A robot's battery slides in from behind between two posts and must stay put while driving. This part holds it and comes off for each change. The datum is the middle of the battery's top rear edge.

- Battery: 180 mm wide, 166 mm long, 7.6 kg. Its handle begins 55 mm below the top.
- Posts: 20 mm wide, centred 114 mm to either side. Their rear faces lie 1 mm behind the battery. Each has a vertical slot with a sliding M4 nut.
- A 5 mm sponge pad lies on the battery's top and is to be squeezed to 3.5 mm.
- A plate closes the space 29 mm above the battery.
- Loads: 75 N upward over a bump, 20 N rearward when the robot brakes in reverse.
- One person, one tool; 20 a year.

One bent angle of 3 mm 5052 sheet stops both movements. Its lip reaches 23 mm forward over the battery and presses the pad. Its leg hangs behind the battery and bears on the posts.

The lip is only as wide as the battery, 180 mm. Below it the leg runs on to 248 mm, so that its two ears cover the posts. Each ear has one 4.5 mm hole, 114 mm from the middle. The nuts slide in their slots, so staff push the clamp down until the pad is squeezed and then tighten two screws.

The leg is 36 mm deep and ends 32.5 mm below the battery's top, well above the handle. An upward jolt of 75 N at the lip's edge gives 75 × 24 / (180 × 9 / 6) = 7 MPa at the bend. The outline is laser cut, and there is a single bend.

The part in CadQuery (millimetres):

```python
"""Battery clamp, drawn where it sits in the robot: the origin is on the floor midway between the wheels, y points rearward and z up.
The brief's datum, the middle of the battery's top rear edge, is at (0, 107, 292)."""

import cadquery as cq

SHEET = 3
FOAM_T = 5
POST = 20
REAR_POST = (114, 98)
BRIDGE_Z = 123
BATTERY = (180, 166, 165)
CLAMP_LIP = 24
CLAMP_DEEP = 36
RUNNER_T = 4
BATTERY_Z, CLAMP_Y = BRIDGE_Z + RUNNER_T, REAR_POST[1] + POST / 2
BATTERY_TOP = BATTERY_Z + BATTERY[2]
CLAMP_TOP = BATTERY_TOP + 0.7 * FOAM_T  # the pad is squeezed by 30%
FAR = 600
SIDES = (1, -1)  # left, right

CLAMP_SCREWS = [(side * REAR_POST[0], CLAMP_TOP - CLAMP_DEEP + 12) for side in SIDES]  # x, z


def make_battery_clamp():
    """Pushed down on the battery and screwed to the rear posts; with it off, nothing presses on the battery."""
    # Section of bent sheet, with an inner radius of one thickness at the corner
    clamp = (
        cq.Workplane("YZ")
        .moveTo(CLAMP_Y - CLAMP_LIP, CLAMP_TOP)
        .lineTo(CLAMP_Y - SHEET, CLAMP_TOP)
        .tangentArcPoint((CLAMP_Y, CLAMP_TOP - SHEET), relative=False)
        .lineTo(CLAMP_Y, CLAMP_TOP - CLAMP_DEEP)
        .lineTo(CLAMP_Y + SHEET, CLAMP_TOP - CLAMP_DEEP)
        .lineTo(CLAMP_Y + SHEET, CLAMP_TOP - SHEET)
        .tangentArcPoint((CLAMP_Y - SHEET, CLAMP_TOP + SHEET), relative=False)
        .lineTo(CLAMP_Y - CLAMP_LIP, CLAMP_TOP + SHEET)
        .close()
        .extrude(REAR_POST[0] + POST / 2, both=True)
    )
    ends = (
        cq.Workplane("XY", origin=(0, CLAMP_Y, CLAMP_TOP - 12))
        .pushPoints([(side * (BATTERY[0] + FAR) / 2, 0) for side in SIDES])
        .rect(FAR, FAR)
        .extrude(FAR)
    )
    screws = (
        cq.Workplane("XZ", origin=(0, CLAMP_Y, 0))
        .pushPoints(CLAMP_SCREWS)
        .circle(4.5 / 2)
        .extrude(-SHEET)
    )
    return clamp.cut(ends).cut(screws)


result = make_battery_clamp()
```
